- Shows a sliding boring head's position on a rule that lies on the table, divided in millimetres.
- Datum: the front edge of the head's base plate, at half its 7.9 mm thickness. Two M4 threads enter this edge, 14 mm apart.
- The rule's top is 57.6 mm below the datum. Its ticks start 12.2 mm behind the edge and run forward.
- The tip must come close to the rule without scraping it.
- After a trial hole the reading is corrected by up to 2 mm either way along the rule.
- Room: a fence can stand with its back 2 mm behind the edge and its top 18 mm below the datum. Its brackets also let it be raised by up to 13 mm, which brings its top to 5.3 mm below the datum. Stops on it come within 7 mm in front of the edge. Under the plate, a rail block's face is 17 mm behind the edge.
- No load but a careless hand; wood dust.
- Make 600 a year.

A straight strip down from the plate's edge would miss the ticks. So the pointer steps back under the plate: a strip of 1.21 mm S235, laser-cut, folded twice and blackened.

The step lies 11 mm below the screws, which keeps it 6 mm above the fence while that lies on the table. With the present slots in the fence's brackets, a fence raised by more than 6 mm runs into the pointer 3.2 mm before the end of its way back, and there is no room for the step between a fully raised fence and the plate. So the brackets' designer is asked to end these slots 5 mm sooner at the rear, which stops the fence with its back 3 mm in front of the plate's edge; that leaves 1.8 mm to the pointer at any height. The pointer must not be made before these slots are changed. The pointer's M4 button heads, 7.6 mm across, stay 1.5 mm above a fully raised fence. The lower leg's front face is 12.2 mm behind the plate's edge, exactly where the ticks start. That leaves 10 mm to the fence in front, or 15 mm with the shorter slots, and 3.6 mm to the rail block behind.

The strip is 30 mm wide for its two screws, and tapers over the last 26 mm to a tip of 0.5 mm, narrower than a 1 mm division. The tip ends 1 mm above the rule.

Two slots, 4.5 x 8.5 mm, let the pointer shift 2 mm either way on its M4 screws.

The model, in FreeCAD:

```python
"""Pointer."""

import FreeCAD as App
import Part
from FreeCAD import Vector

BED_T = 6.35
DECK_T = 7.94
TABLE_Z = 800
TOP_T = 12
FRAME_TOP = TABLE_Z - TOP_T
BED_Z = FRAME_TOP + BED_T  # the rails' seats, milled after welding
RAIL_H = 33
RAIL_Z = BED_Z + RAIL_H
BLOCK_RISE = 27
RULE_W = 8
RULE_T = 0.76
TICK_EDGE = 0.8
COLUMN_FRONT = -133
DECK_Z = RAIL_Z + BLOCK_RISE
HEAD_RULE_X = -138
POINTER_T, POINTER_W, POINTER_Z = 1.21, 30, DECK_Z + DECK_T / 2
POINTER_RISE, POINTER_STEP = 5, 11  # above and below its screws
POINTER_TAPER, POINTER_TIP, POINTER_GAP = 26, 0.5, 1
POINTER_SCREWS = (-7, 7)
POINTER_SET = 2  # either way in its slots, to a trial hole
CLEAR = {3: 3.4, 4: 4.5, 5: 5.5, 6: 6.6, 8: 9, 10: 11}


def folded(path, t, width):
    """A sheet that lies left of path in XZ, bent with an inside radius of one thickness."""
    points = [Vector(x, 0, z) for x, z in path]
    ways = [(b - a).normalize() for a, b in zip(points, points[1:])]
    lefts = [Vector(-w.z, 0, w.x) for w in ways]
    others = [p + (a + b) * (t / (1 + a.dot(b))) for p, a, b in zip(points, lefts[:1] + lefts, lefts + lefts[-1:])]
    section = Part.Face(Part.makePolygon(points + others[::-1] + points[:1]))
    sheet = section.extrude(Vector(0, width, 0))
    sheet.translate(Vector(0, -width / 2, 0))
    for k in range(1, len(points) - 1):
        corners = (points[k], others[k]) if ways[k - 1].cross(ways[k]).y < 0 else (others[k], points[k])
        for corner, radius in zip(corners, (2 * t, t)):
            edge = min(sheet.Edges, key=lambda e: e.CenterOfMass.distanceToPoint(corner))
            sheet = sheet.makeFillet(radius, [edge])
    return sheet


def slot(x, y, reach, d, depth):
    """A slot along Y, cut along X from x, its end centres reach either side of y."""
    r = d / 2
    a, b = Vector(x, y - reach, -r), Vector(x, y + reach, -r)
    c, e = Vector(x, y + reach, r), Vector(x, y - reach, r)
    wire = Part.Wire([
        Part.LineSegment(a, b).toShape(),
        Part.Arc(b, Vector(x, y + reach + r, 0), c).toShape(),
        Part.LineSegment(c, e).toShape(),
        Part.Arc(e, Vector(x, y - reach - r, 0), a).toShape(),
    ])
    return Part.Face(wire).extrude(Vector(depth, 0, 0))


back, tip = HEAD_RULE_X - RULE_W + TICK_EDGE - POINTER_T - COLUMN_FRONT, TABLE_Z + RULE_T + POINTER_GAP - POINTER_Z
pointer = folded([(0, POINTER_RISE), (0, -POINTER_STEP), (back, -POINTER_STEP), (back, tip)], POINTER_T, POINTER_W)

cuts = []
for side in (-1, 1):
    x = back - POINTER_T
    corners = [
        Vector(x, side * POINTER_TIP / 2, tip),
        Vector(x, side * POINTER_W / 2, tip),
        Vector(x, side * POINTER_W / 2, tip + POINTER_TAPER),
    ]
    taper = Part.Face(Part.makePolygon(corners + corners[:1]))
    cuts.append(taper.extrude(Vector(3 * POINTER_T, 0, 0)))
for y in POINTER_SCREWS:
    cuts.append(slot(-POINTER_T, y, POINTER_SET, CLEAR[4], 3 * POINTER_T))
pointer = pointer.cut(cuts).removeSplitter()

result = pointer
Part.show(result)
```
